- A steel block slides lengthwise into a dovetail under a table. This part stops its far end and wedges it up against the table.
- Datum: the table's end face and underside. The table is 180 mm wide and 48 mm high. Its dovetail is 61 mm wide at the underside and 80 mm at its roof, 18 mm up.
- When home, the block's end lies 2 mm inside the end face. Under that end is a step 10 mm deep.
- The step's roof is a 10° ramp, 7 mm long. It is 6.2 mm above the table's underside at the block's end, and falls inward to 5 mm.
- Below the ramp, 22 mm are free down to the block's underside.
- A clamp at the other end pushes the block home with 660 N.
- The place is wet with oil and silicon carbide grit, and the block comes and goes at every cut.
- Needed: 30 a year.

A 10° ramp turns the 660 N push into as much as 660 / tan 10° = 3.7 kN upward if friction is low. The part therefore needs a lip that reaches under the block, and a plate that holds it to the table's end.

The lip is 50 mm wide, reaches 10 mm in and carries the same 10° slope. It is 11 mm thick at its root. With the force about 6 mm out, the bending stress there is 22 MPa. Its tip stops 2 mm short of the step's end, so the ramps meet first.

The plate is 12 mm thick and 150 mm wide, with two M8 screws 120 mm apart, clear of the dovetail. Their holes are 8.4 mm wide. With the usual 9 mm the plate could sit 0.5 mm low, and the block would have to slide 0.5 / tan 10° = 2.8 mm further to wedge, but its end meets the plate after 2 mm. With 8.4 mm the plate sits at most 0.2 mm low, which takes 1.1 mm of slide. Lip and plate are milled from one flat bar, so no joint lies between them. Grit would soon wear a soft ramp, so I choose 42CrMo4 and nitride it.

The part in build123d (millimetres):

```python
"""Block stop, drawn at its place in the machine: the table's end face is x = -220 and its underside z = 1397. The block comes in toward +x."""

import math
from build123d import *

X = Vector(1, 0, 0)
Y = Vector(0, 1, 0)
Z = Vector(0, 0, 1)
NEAR, FAR = SIDES = (-1, 1)  # the block's end at the clamp, and its end at this stop
DRILL_POINT = 0.3  # of the diameter, at 118 degrees
TABLE_X = (-495, -220)
TABLE_Z = (1397, 1445)
BLOCK_X = (-500, -222)
RAMP_Z = 1402
RAMP_L = 7
RAMP_ANGLE = 10
STOP_LIP_HALF = 25
STOP_HOLE = 8.4  # closer than the usual 9 for M8: a plate that sits low would meet the block's end before the ramps wedge

class Metric:
    """Sizes of a metric screw: pitch, clearance hole, socket head, key, hexagon across flats, nut height."""

    def __init__(self, pitch, hole, head, key, flats, nut):
        self.pitch, self.hole, self.head, self.key, self.flats, self.nut = pitch, hole, head, key, flats, nut

METRIC = {3: Metric(0.5, 3.4, 5.5, 2.5, 5.5, 2.4), 4: Metric(0.7, 4.5, 7, 3, 7, 3.2), 5: Metric(0.8, 5.5, 8.5, 4, 8, 4.7),
          6: Metric(1, 6.6, 10, 5, 10, 5.2), 8: Metric(1.25, 9, 13, 6, 13, 6.8), 10: Metric(1.5, 11, 16, 8, 16, 8.4),
          12: Metric(1.75, 13.5, 18, 10, 18, 10.8), 16: Metric(2, 17.5, 24, 14, 24, 14.8),
          20: Metric(2.5, 22, 30, 17, 30, 18), 24: Metric(3, 26, 36, 19, 36, 21.5)}
HERE, ADD, CUT = Location(), Mode.ADD, Mode.SUBTRACT
HANGING = (Align.CENTER, Align.CENTER, Align.MAX)


def at(point, way=Z, across=None):
    """The place at a point whose z runs along way and whose x runs along across."""
    way = Vector(way).normalized()
    across = (Y if abs(way.X) > 0.9 else X) if across is None else across
    return Location(Plane(Vector(point), x_dir=across - way * across.dot(way), z_dir=way))


def spot(place, point=(0, 0, 0)):
    """Where a point of a placed piece lies."""
    return (place * Pos(Vector(point))).position


def heading(place, way=Z):
    return spot(place, way) - spot(place)


def both(half, middle=0):
    return middle - half, middle + half


def mid(span):
    return sum(span) / 2


def size(span):
    return abs(span[1] - span[0])


def block(xs, ys, zs, mode=ADD, r=0, along=Axis.Z):
    """A box between three pairs of faces; r rounds its edges along one axis."""
    box = Solid.make_box(size(xs), size(ys), size(zs), Plane((min(xs), min(ys), min(zs))))
    add(box.fillet(r, box.edges().filter_by(along)) if r else box, mode=mode)


def revolved(profile):
    """Revolves corners given as (diameter, z) about the z axis."""
    profile = [p for p, before in zip(profile, [None, *profile]) if p != before]
    return Solid.revolve(Face(Wire.make_polygon([(d / 2, 0, z) for d, z in profile])), 360, Axis.Z)


def stepped(start, steps):
    """Corners of steps (diameter, up to z) and tapers (diameter, diameter, up to z)."""
    profile = []
    for *ds, end in steps:
        profile += [(ds[0], start), (ds[-1], end)]
        start = end
    return profile


def blind_thread(d, depth, pitch=None):
    """A tapped hole along z; the core hole goes three pitches deeper and ends in the drill's point."""
    pitch = pitch or METRIC[d].pitch
    core, floor = round(d - pitch, 1) if d <= 13 else round(4 * (d - pitch)) / 4, depth + 3 * pitch
    return revolved([(0, 0), *stepped(0, [(d, depth), (core, floor)]), (0, floor + DRILL_POINT * core)])


def xyz(point):
    return [round(value, 4) + 0.0 for value in point]


def thread(male, d, pitch, start, end):
    return {"male": male, "d": d, "pitch": pitch, "from": xyz(start), "to": xyz(end)}


def put(names, *moves, **more):
    """A step in the order of assembly; the moves lead from the place outward."""
    step = {"put": [names] if isinstance(names, str) else names, **more}
    if len(moves) == 1:
        return {**step, "from": xyz(moves[0].normalized()), "travel": round(moves[0].length, 1)}
    return {**step, "path": [xyz(move) for move in moves]} if moves else step


class Screws:
    """Like screws of one joint. Their heads bear at points, and their shanks run along way through grip mm of clearance.
    The pattern is repeated at each place in on. A piece gets its holes in the pattern's own frame, or seen from its place."""

    stock = {}

    def __init__(self, kind, d, length, points, way, grip, on=(HERE,), nuts=False):
        self.d, self.length, self.grip, self.metric = d, length, grip, METRIC[d]
        self.depth = length - grip + math.ceil(2 * self.metric.pitch)
        self.own = [at(p, -way) for p in points]
        self.placed = [[place * p for p in self.own] for place in on]
        self.screws = [self.take(f"{kind} M{d}x{length}", row) for row in self.placed]
        self.nuts = [self.take(f"Nut M{d}", [p * at(-Z * grip, -Z) for p in row]) if nuts else [] for row in self.placed]

    def take(self, name, places):
        taken = self.stock.setdefault(name, [])
        taken += places
        return [f"{name}-{k + 1}" for k in range(len(taken) - len(places), len(taken))]

    def seen_from(self, place):
        return self.own if place is None else [place.inverse() * p for row in self.placed for p in row]

    def cut(self, place, d, start, end):
        with Locations(*[p * Pos(0, 0, -start) for p in self.seen_from(place)]):
            Cylinder(d / 2, end - start, align=HANGING, mode=CUT)

    def clear(self, place=None, sunk=0):
        self.cut(place, self.metric.hole, 0, self.grip)
        if sunk:
            self.cut(place, self.metric.head + (1 if self.d < 8 else 2), -sunk, 0)

    def tap(self, place=None, through=0):
        self.cut(place, self.d, self.grip, self.grip + (through or self.depth))

    def blind_threads(self, place=None):
        hole = at(-Z * self.grip, -Z) * blind_thread(self.d, self.depth)
        return [p * hole for p in self.seen_from(place)]

    def tap_blind(self, place=None):
        add(self.blind_threads(place), mode=CUT)

    def threads(self, place=None, rows=1):
        """The tapped holes of a bought part."""
        places = self.seen_from(place)[:rows * len(self.own)]
        return [thread(False, self.d, self.metric.pitch, spot(p, -Z * self.grip), spot(p, -Z * (self.length + 1))) for p in places]

    def names(self, *rows):
        return [name for k in rows or range(len(self.placed)) for name in self.screws[k] + self.nuts[k]]

    def steps(self, *rows, singly=False, further=0):
        """Their steps in the order of assembly; singly where they stand round something, further where they lie deep."""
        found = []
        for k in rows or range(len(self.placed)):
            out = heading(self.placed[k][0])
            found += [put(names, out * (self.length + 2 + further - min(self.grip, 0))) for names in (self.screws[k] if singly else [self.screws[k]])]
            if self.nuts[k]:
                found.append(put(self.nuts[k], -out * (self.length - self.grip + 2)))
        return found


BLOCK_STOP_SCREWS = Screws("Screw", 8, 30, [(TABLE_X[1] + 12, y, mid(TABLE_Z)) for y in both(60)], -X, 12)


def on_ramp(end, inward):
    """x and z of the ramp under an end of the mounting block. Clamp arm and stop meet these ramps, and wedge the block up against the table."""
    return BLOCK_X[end > 0] - end * inward, RAMP_Z + (RAMP_L - inward) * math.tan(math.radians(RAMP_ANGLE))


STOP_RAMP = [on_ramp(FAR, inward) for inward in (RAMP_L + 1, 1)]

(tip, _), (_, top), bottom = *STOP_RAMP, RAMP_Z - 10
with BuildPart() as stop:
    with BuildSketch(Plane.XZ):
        Polygon((TABLE_X[1], top), *STOP_RAMP[::-1], (tip, bottom), (TABLE_X[1], bottom), align=None)
    extrude(amount=STOP_LIP_HALF, both=True)
    block((TABLE_X[1], TABLE_X[1] + 12), both(75), (bottom, TABLE_Z[1]), r=5, along=Axis.X)
    BLOCK_STOP_SCREWS.cut(None, STOP_HOLE, 0, BLOCK_STOP_SCREWS.grip)

result = stop.part
```
